Two sealed ball bearings carry the turning bell of a drone motor on a fixed 25 mm axle, and their outer rings are held 23.0 mm apart by a shoulder in the bell. A loose distance piece is wanted between the inner rings, whose end faces reach from 25 to 28.8 mm in diameter: it is a backstop, should a knock or an assembly tool drive the upper inner ring down the axle. In normal running a spring pushes that ring down with 350 N, and all of this force has to pass through the balls to take up their play. The motor sees rotor vibration and damp air; 240,000 pieces a year.

The length is the whole design. A sleeve of 23.0 mm would meet the upper inner ring before the spring had taken up the bearings' play. At 22.7 mm there is a 0.3 mm gap, so the spring alone sets the preload and the sleeve touches only after a knock.

The bore is 25.3 mm, which slides freely over the 25 mm axle. The outside is 28 mm, 0.4 mm a side inside the rings' edge, so it keeps off the seals. That leaves a 1.35 mm wall. Even if the full 350 N landed on it, the stress would be 350 / 113 mm² = 3 MPa.

So strength asks nothing of the material, and 6061-T6 tube is light and close to size. It is turned and parted off, then tumbled to take away burrs that could work into the bearings. It needs no coating.

The model, in FreeCAD:

```python
"""Bearing sleeve. Shorter than the bell's land: the second inner ring floats, and the spring alone sets the preload."""

import FreeCAD as App
import Part
from FreeCAD import Vector

BEARING_W = 7
BEARINGS_AT = (30, 60)
SPACER_D, SPACER_BORE, BEARING_FLOAT = 28, 25.3, 0.3

SPACER_FROM, SPACER_TO = BEARINGS_AT[0] + BEARING_W, BEARINGS_AT[1] - BEARING_FLOAT
outer = SPACER_D
inner = SPACER_BORE
start = SPACER_FROM
end = SPACER_TO

body = Part.makeCylinder(outer / 2, end - start, Vector(0, 0, start))
bore = Part.makeCylinder(inner / 2, end - start, Vector(0, 0, start))

result = body.cut(bore)
Part.show(result)
```
